- Part of a small linear drive: locks the outer rings of two ball bearings against a shoulder in their housing.
- Datum: the free face of the bearing pair. Distances run outward from it.
- Bearing: 9 mm outside. Only the ring outside 7.8 mm diameter may be touched.
- Housing: M11 × 0.5 internal thread from 0.1 to 2.5 mm, where the housing ends.
- A spinning screw passes through the middle, with a 5.4 mm collar up to 1.5 mm and a 4 mm shaft beyond.
- The drive's travelling nut, 8.95 mm across at its foot, comes down to exactly 2.5 mm at the end of its overrun and must find a solid stop there.
- Thrust: 100 N from the motor; allow 300 N for a hard landing.
- The bearings are matched back to back: clamping their inner rings on the screw sets the preload, and this nut only holds the outer rings tight.
- 1,800 a year; tightened from the open end.

Only a thin ring of the bearing may be pressed, so the nut has a nose 9 mm outside and 7.8 mm inside, 0.6 mm long. The same 7.8 mm bore runs right through and leaves 1.2 mm a side round the spinning collar.

The nut is 2.5 mm long and ends flush with the housing. Its end face is therefore the stop: the travelling nut's foot overlaps it by just under 0.6 mm. Behind the nose, 1.9 mm of M11 × 0.5 holds it, nearly four turns. A landing presses the nut onto the outer rings, not against its thread: 300 N on the nose's π / 4 × (9² − 7.8²) = 15.8 mm² is 19 MPa. The thread bears the clamping force and any outward pull of the screw. A pull of 300 N would shear it over roughly π × 10.5 × 1.9 / 2 = 31 mm², or 10 MPa, so free-cutting 303 is strong enough without hardening.

A slot 1.5 mm wide and 0.8 mm deep across the end face takes the key and adds no height. Turning and threading on the bar, with the slot milled last, keeps thread and nose in line.

CAD program (FreeCAD, mm):

```python
"""Bearing ring nut. The free face of the bearing pair is at z = 37.5, and z runs outward from it."""

import FreeCAD as App
import Part
from FreeCAD import Vector

BEARING_D = 9
BEARING_W = 4
BEARING_Z = 29.5
BEARING_TOP = BEARING_Z + 2 * BEARING_W
OUTER_LAND = 7.8
CARTRIDGE_TOP = 40
CARTRIDGE_NECK = 17
RING_THREAD = 11
RING_SLOT = (1.5, 0.8)
RING_NOSE_TOP = BEARING_TOP + 0.6
RING_NUT_OUT = [(BEARING_D, BEARING_TOP), (BEARING_D, RING_NOSE_TOP), (RING_THREAD - 0.5, RING_NOSE_TOP), (RING_THREAD, RING_NOSE_TOP + 0.25), (RING_THREAD, CARTRIDGE_TOP)]


def half_section(outside, inside):
    """The face that is revolved into a turned piece."""
    points = [Vector(d / 2, 0, z) for d, z in outside + inside[::-1]]
    return Part.Face(Part.makePolygon(points + points[:1]))


def plain(d, low, high):
    return [(d, low), (d, high)]


section = half_section(RING_NUT_OUT, plain(OUTER_LAND, BEARING_TOP, CARTRIDGE_TOP))
nut = section.revolve(Vector(0, 0, 0), Vector(0, 0, 1), 360)

slot_width, slot_depth = RING_SLOT
slot = Part.makeBox(CARTRIDGE_NECK, slot_width, slot_depth, Vector(-CARTRIDGE_NECK / 2, -slot_width / 2, CARTRIDGE_TOP - slot_depth))
nut = nut.cut(slot)

result = nut
Part.show(result)
```
